- Gives a light indoor robot its grip, and is fitted to the wheel by a pupil's hands, without glue.
- Datum: the axle and the middle of the wheel's width.
- Hub: a plain drum 13.2 mm wide, tapering from 36.2 to 35.9 mm across.
- The axle runs 21.5 mm above the floor.
- The chassis plate's edge is 11.5 mm inward of the middle; its slot ends 24.5 mm ahead of and behind the axle.
- A motor mount enters the wheel from the inner side and needs a 24 mm opening round the axle.
- Load 2.5 N on smooth, dry classroom floors. Drive is limited by grip, about 2 N at the tread.
- It must stay on the drum in turns on the spot.
- Yearly need: 8,000.

Hand fitting without glue means the tyre must stretch on and then hold itself. Natural rubber does both.

The bore is 35 mm, so the drum stretches it by about 3%. With a modulus near 2 MPa and at least 34 mm² of section, the tension is 2 N. That presses the drum with 2π × 2 = 13 N in all and, at a friction of 0.5, holds 6 N. The drive needs 2 × 21.5/18 = 2.4 N there.

Lips on both sides reach in to 28 mm and keep the tyre from walking off sideways. They are undercuts, so it is compression moulded on a loose mandrel and stretched off by 25%.

At 43 mm across it matches the axle's height, and its 19 mm width leaves 2 mm to the plate. The crown drops 0.5 mm toward 2.6 mm shoulders. The tread has 19 S-shaped grooves, 1.4 mm deep, crossed by a thin centre rib, with about 2.5 mm of rubber left below them.

The model, in CadQuery:

```python
"""Tyre."""

import cadquery as cq

WHEEL_D = 43
WHEEL_W = 19
GROOVES, GROOVE_W, GROOVE_DEPTH, GROOVE_SWAY, CENTRE_RIB = 19, 2.6, 1.4, 1.4, 1
SHOULDER_R, CROWN_DROP, BEAD_D, BEAD_MOUTH_D = 2.6, 0.5, 28, 30.4
HUB_D = 36
HUB_W = 13.2
TYRE_STRETCH = 1


def tyre_section(radius, half, shoulder):
    """A crowned section with round shoulders, solid to the axis."""
    return (
        cq.Sketch()
        .arc((radius - CROWN_DROP, -half), (radius, 0), (radius - CROWN_DROP, half))
        .segment((0, half))
        .segment((0, -half))
        .close()
        .assemble()
        .vertices(">X")
        .fillet(shoulder)
        .reset()
    )


half, bore = WHEEL_W / 2, (HUB_D - TYRE_STRETCH) / 2
groove_core = (
    cq.Workplane("XZ")
    .placeSketch(tyre_section(WHEEL_D / 2 - GROOVE_DEPTH, half + 0.4, SHOULDER_R - 0.4))
    .revolve(360, (0, 0, 0), (0, 1, 0))
)
groove = (
    cq.Workplane("YZ")
    .workplane(offset=bore)
    .moveTo(GROOVE_SWAY - GROOVE_W / 2, half + 1)
    .lineTo(GROOVE_SWAY - GROOVE_W / 2, half / 2)
    .tangentArcPoint((-GROOVE_W / 2, 0), relative=False)
    .tangentArcPoint((-GROOVE_SWAY - GROOVE_W / 2, -half / 2), relative=False)
    .lineTo(-GROOVE_SWAY - GROOVE_W / 2, -half - 1)
    .lineTo(-GROOVE_SWAY + GROOVE_W / 2, -half - 1)
    .lineTo(-GROOVE_SWAY + GROOVE_W / 2, -half / 2)
    .tangentArcPoint((GROOVE_W / 2, 0), relative=False)
    .tangentArcPoint((GROOVE_SWAY + GROOVE_W / 2, half / 2), relative=False)
    .lineTo(GROOVE_SWAY + GROOVE_W / 2, half + 1)
    .close()
    .extrude(6)
    .cut(groove_core)
    .cut(cq.Workplane("XY").cylinder(CENTRE_RIB, WHEEL_D / 2 - 0.3))
)

lip = [(bore, HUB_W / 2), (BEAD_D / 2, HUB_W / 2), (BEAD_D / 2, HUB_W / 2 + 0.5), (BEAD_MOUTH_D / 2, half), (0, half)]
cavity = (
    cq.Workplane("XZ")
    .polyline(lip + [(r, -z) for r, z in reversed(lip)])
    .close()
    .revolve(360, (0, 0, 0), (0, 1, 0))
)
tyre = (
    cq.Workplane("XZ")
    .placeSketch(tyre_section(WHEEL_D / 2, half, SHOULDER_R))
    .revolve(360, (0, 0, 0), (0, 1, 0))
    .cut(cavity)
)
for i in range(GROOVES):
    tyre = tyre.cut(groove.rotate((0, 0, 0), (0, 0, 1), i * 360 / GROOVES))

result = tyre
```
